An encoder cable leaves the side of a motor and has to turn at once toward the shaft end. This part covers the opening, guides the cable round and takes any pull on it. Expect 60,000 a year, washed down in service.

Datum: the middle of the part's lower rim, x to the rear. The cover's flat lies 1.2 mm below. Its opening, 4.8 mm along x and 9.4 mm across, is centred at x 3.25. Pilot holes for two 2.2 × 9.5 mm tapping screws, 6.5 mm deep, are at x −3.5, y ±8. A rubber seal 1.5 mm thick lies between, to be squeezed to 1.2 mm. The seal includes a bush, 7.9 mm wide and 4 mm long, round the 5 mm cable, whose axis is 4.6 mm up. Behind the bush a hexagonal collar, 6.2 mm across flats and 2.4 mm long, is crimped on the jacket. The cover ends at x 10.2; the space above ends 19 mm up.

The shape is a tunnel closed by a dome, on a screwed base, and moulds in one shot without slides in PBT-GF30 V0. The mouth leans back 3°, so that the two mould halves can shut across it without scraping.

The base is 17.5 × 22 mm and ends 1.5 mm inside the cover's edge. The hood is 10 mm wide with a 1.3 mm wall. That leaves a tunnel of 7.4 mm, which squeezes the bush by 0.25 mm a side.

Inside, a rib stands at each end of the cable's collar, with an opening just wide enough for the jacket. A pull on the cable ends at the ribs and doesn't reach the cores.

Feet 1.2 mm high round the screws set the seal's squeeze. They reach 4.05 mm forward of the screws' axes, 1.8 mm more than behind them; this heel makes the screws' pull hold the dome down at the back. Two pockets in the base keep its thickness even.

The model, in CadQuery:

```python
"""Encoder elbow."""

import math
import cadquery as cq

DRAFT = 0.5
SHUT_OFF = 3  # lean of the edges along which a mould's cavity shuts on its core
CLEAR = {2.2: 2.5, 3: 3.4, 4: 4.5}  # clearance holes
GASKET_T, SQUEEZE = 1.5, 0.3  # 50 Shore A
STOP_D = 4.5
ELBOW_L, ELBOW_W, ELBOW_BASE_H, ELBOW_R = 17.5, 22, 4, 5
ELBOW_SCREW_AT, ELBOW_SCREW_SPAN, ELBOW_RECESS_D, ELBOW_RECESS_H = -3.5, 16, 4.8, 1.2
ELBOW_WALL = 1.3
HEEL = 1.8  # of the feet, in front of the screws: it holds the dome down
SIGNAL_D, SIGNAL_H = 5, 4.6
SIGNAL_BUSH_L = 4
SIGNAL_COLLAR, SIGNAL_RIB = (6.2, 2.4), 1  # collar on the jacket: across the flats, length; thickness of the rib at each end of it
COLLAR_PLAY = 0.1
FOOT_H = GASKET_T - SQUEEZE
SIGNAL_COLLAR_AT = -ELBOW_L / 2 + SIGNAL_BUSH_L + SIGNAL_RIB + COLLAR_PLAY
SIGNAL_ANCHOR_END = SIGNAL_COLLAR_AT + SIGNAL_COLLAR[1] + COLLAR_PLAY + SIGNAL_RIB


def slope(length, angle=DRAFT):
    return length * math.tan(math.radians(angle))


ELBOW_SCREWS = [(ELBOW_SCREW_AT, side * ELBOW_SCREW_SPAN / 2) for side in (-1, 1)]


def rounded_rect(length, width, radius):
    return cq.Sketch().rect(length, width).vertices().fillet(radius)


def arch(workplane, width, middle, foot=0):
    """Upright sides from foot, closed by a half circle about the height middle."""
    lean = slope(middle - foot, 2 * DRAFT)
    return (
        workplane.moveTo(-width / 2, middle)
        .lineTo(-width / 2 - lean, foot)
        .lineTo(width / 2 + lean, foot)
        .lineTo(width / 2, middle)
        .threePointArc((0, middle + width / 2), (-width / 2, middle))
        .close()
    )


def hood(width):
    """The elbow's tunnel, closed by a dome at its rear end."""
    turn = ELBOW_L / 2 - ELBOW_R - 0.4
    r = width / 2
    section = cq.Workplane("YZ", origin=(turn, 0, 0))
    dome = (
        cq.Workplane("YZ", origin=(turn, 0, 0))
        .moveTo(0, 0)
        .lineTo(-r - slope(SIGNAL_H, 2 * DRAFT), 0)
        .lineTo(-r, SIGNAL_H)
        .threePointArc((-r * math.sqrt(0.5), SIGNAL_H + r * math.sqrt(0.5)), (0, SIGNAL_H + r))
        .close()
        .revolve(180, (0, 0, 0), (0, 1, 0))
    )
    return arch(section, width, SIGNAL_H).extrude(-turn - ELBOW_L / 2).union(dome)


def elbow_body():
    body = (
        cq.Workplane("XY")
        .placeSketch(rounded_rect(ELBOW_L, ELBOW_W, 3))
        .extrude(ELBOW_BASE_H, taper=2 * DRAFT)
        .faces(">Z")
        .edges()
        .fillet(0.5)
        .union(hood(2 * ELBOW_R))
    )
    # the mouth leans back: the mould shuts across it
    mouth = (
        cq.Workplane("XZ")
        .polyline([(-ELBOW_L / 2, 0), (-ELBOW_L / 2 + slope(ELBOW_L, SHUT_OFF), ELBOW_L), (-ELBOW_L / 2, ELBOW_L)])
        .close()
        .extrude(ELBOW_W, both=True)
    )
    body = body.cut(mouth)
    for x, y in ELBOW_SCREWS:
        recess = cq.Solid.makeCone(
            ELBOW_RECESS_D / 2,
            ELBOW_RECESS_D / 2 + 0.1,
            ELBOW_RECESS_H,
            cq.Vector(x, y, ELBOW_BASE_H - ELBOW_RECESS_H),
        )
        body = body.cut(cq.Workplane(obj=recess))
    return body


def elbow_feet():
    return (
        cq.Workplane("XY")
        .pushPoints([(x - HEEL / 2, y) for x, y in ELBOW_SCREWS])
        .slot2D(HEEL + STOP_D, STOP_D)
        .extrude(-FOOT_H)
    )


def collar_ribs(tunnel):
    """A rib at each end of the cable's collar, thinner towards the floor."""
    ceiling = SIGNAL_H + tunnel / 2
    top = (SIGNAL_RIB + 0.1) / 2 + slope(ELBOW_WALL)  # half thicknesses
    bottom = (SIGNAL_RIB + 0.1) / 2 - slope(ceiling)
    ribs = cq.Workplane("XZ")
    for x in (SIGNAL_COLLAR_AT - COLLAR_PLAY - SIGNAL_RIB / 2, SIGNAL_ANCHOR_END - SIGNAL_RIB / 2):
        ribs = ribs.polyline(
            [
                (x - bottom, 0),
                (x + bottom, 0),
                (x + top, ceiling + ELBOW_WALL),
                (x - top, ceiling + ELBOW_WALL),
            ]
        ).close()
    cable = arch(cq.Workplane("YZ"), SIGNAL_D + COLLAR_PLAY, SIGNAL_H).extrude(ELBOW_L / 2, both=True)
    return ribs.extrude(tunnel, both=True).intersect(hood(tunnel + ELBOW_WALL / 2)).cut(cable)


tunnel = 2 * (ELBOW_R - ELBOW_WALL)
pockets = (
    cq.Workplane("XY")
    .pushPoints([(ELBOW_L / 5, y) for _, y in ELBOW_SCREWS])
    .placeSketch(rounded_rect(6.5, 3.2, 1))
    .extrude(ELBOW_BASE_H - 1.6, taper=2 * DRAFT)
)
elbow = elbow_body().union(elbow_feet()).cut(hood(tunnel)).union(collar_ribs(tunnel)).cut(pockets)
for x, y in ELBOW_SCREWS:
    screw_hole = cq.Solid.makeCone(
        CLEAR[2.2] / 2 + slope(ELBOW_BASE_H, 1),
        CLEAR[2.2] / 2,
        ELBOW_BASE_H + FOOT_H,
        cq.Vector(x, y, -FOOT_H),
    )
    elbow = elbow.cut(cq.Workplane(obj=screw_hole))

result = elbow
```
